Behind a small robot joint's motor, a plate must hold the shaft's floating rear bearing and carry the brake and four board posts. Its datum is the housing's shoulder, with a 42 mm bore ahead, a 49.5 mm bore behind and four M2 threads on a 45.4 mm circle at 22.5° and every 90° on; the 12 × 21 × 5 bearing ends 0.2 mm behind the datum and needs 1 mm more for a 17.2 to 20.7 mm wave spring of 13 N, and the windings, with a 30.4 mm bore, end 3 mm ahead of it, the 27.4 mm rotor 5.5 mm ahead. The brake brings a 16.98 mm spigot and three M2 screws on a 29.6 mm circle at 105°, 225° and 345°, the posts bring 4 mm M2 studs on a 38.5 mm circle at 45° and every 90° on, three 1.1 mm leads pass at 180° to 189° and two of 0.55 mm at 0°, all 19.3 to 19.5 mm from the axis, at −20 to 80 °C, in 1,500 joints a year.

The loads are small, 13 N of preload and the brake's reaction, so 6061 does. The fit has to survive the cold, though: at −20 °C the aluminium shrinks about 0.009 mm more than the 21 mm bearing. I bore the seat to 21.01 mm, so the bearing can still slide under its spring.

Seat and 41.98 mm pilot are turned in one chucking, which puts the bearing in line with the housing. The seat's floor lies 1.2 mm behind the datum, the bearing's end plus the spring's room. A 17 mm bore behind it centres the brake.

The flange is 2 mm thick and the pilot 2.2 mm long, so studs and brake screws find 4.2 mm of thread; the pilot still stays 0.8 mm from the windings. Two notches from the rim, 9 and 5 mm wide, let the leads through, so they can be laid in with their plugs on.

CAD program (CadQuery, mm):

```python
"""Rear plate."""

from math import cos, radians, sin
import cadquery as cq

BODY_D = 52
EDGE, LEAD_IN = 0.2, 0.3
PILOT_PLAY = 0.02
CLOSE_PLAY = 0.01  # where the bearing floats
M16, M2, M25 = 1.6, 2, 2.5
CLEAR = {M16: 1.8, M2: 2.2, M25: 2.7}


def ring_of(circle, count, first=0):
    """(x, y) of evenly spaced places on a circle."""
    turns = [radians(first + 360 * k / count) for k in range(count)]
    return [(circle / 2 * cos(t), circle / 2 * sin(t)) for t in turns]


REAR_BEARING, REAR_BEARING_AT = (12, 21, 5), 34.2  # 6801
HOUSING_STEP_D = 42
REAR_PLATE_AT, REAR_PLATE_D, REAR_PLATE_T, REAR_PILOT_L = 39, 49, 2, 2.2
REAR_HUB_D, REAR_HUB_L, REAR_LIP_D = 25, 4.7, 17
REAR_SCREWS = ring_of(45.4, 4, 22.5)
WAVE_SPRING_ROOM = 1
LEAD_NOTCH_D = 34.8
LEAD_NOTCH_R = 2
LEAD_NOTCHES = [(180, 9), (0, 5)]  # angle and width: phases, thermistor
BRAKE_ROLL = 165
BRAKE_CIRCLE, BRAKE_TURN = 29.6, 60
BRAKE_THREADS = ring_of(BRAKE_CIRCLE, 3, BRAKE_TURN + BRAKE_ROLL)
POST_CIRCLE, POST_TURN = 38.5, 45
POSTS = ring_of(POST_CIRCLE, 4, POST_TURN)
SPRING_FLOOR = REAR_BEARING_AT + REAR_BEARING[2] + WAVE_SPRING_ROOM - REAR_PLATE_AT
REAR_OUT = [
    (REAR_HUB_D, -REAR_HUB_L, EDGE), (REAR_HUB_D, -REAR_PILOT_L), (HOUSING_STEP_D - PILOT_PLAY, -REAR_PILOT_L, LEAD_IN),
    (HOUSING_STEP_D - PILOT_PLAY, 0), (REAR_PLATE_D, 0, LEAD_IN), (REAR_PLATE_D, REAR_PLATE_T, EDGE)]
REAR_SEAT_D = REAR_BEARING[1] + CLOSE_PLAY
REAR_IN = [(REAR_SEAT_D, -REAR_HUB_L, LEAD_IN), (REAR_SEAT_D, SPRING_FLOOR), (REAR_LIP_D, SPRING_FLOOR), (REAR_LIP_D, REAR_PLATE_T, EDGE)]


def corners(outside, inside):
    """The (radius, z) corners round a turned piece's half section, with its chamfers cut."""
    loop = [*outside, *reversed(inside)]
    points = [cq.Vector(p[0] / 2, p[1]) for p in loop]
    result = []
    for k, (point, given) in enumerate(zip(points, loop)):
        beside = (points[k - 1], points[(k + 1) % len(loop)])
        result += [point + (p - point).normalized() * given[2] for p in beside] if len(given) > 2 else [point]
    return [(p.x, p.y) for p in result]


def edge_notch(angle, width, floor, corner):
    """A notch from the rim inward to the radius floor."""
    return (
        cq.Workplane("XY")
        .box(BODY_D / 2, width, 2 * REAR_HUB_L, centered=(False, True, True))
        .edges("|Z")
        .fillet(corner)
        .translate((floor, 0, 0))
        .rotate((0, 0, 0), (0, 0, 1), angle)
    )


plate = (
    cq.Workplane("XZ")
    .polyline(corners(REAR_OUT, REAR_IN))
    .close()
    .revolve(360, (0, 0, 0), (0, 1, 0))
    .copyWorkplane(cq.Workplane("XY", origin=(0, 0, REAR_PLATE_T)))
    .pushPoints(REAR_SCREWS)
    .hole(CLEAR[M2])
    .pushPoints([*POSTS, *BRAKE_THREADS])
    .hole(M2)
)
for angle, width in LEAD_NOTCHES:
    plate = plate.cut(edge_notch(angle, width, LEAD_NOTCH_D / 2, LEAD_NOTCH_R))

result = plate
```
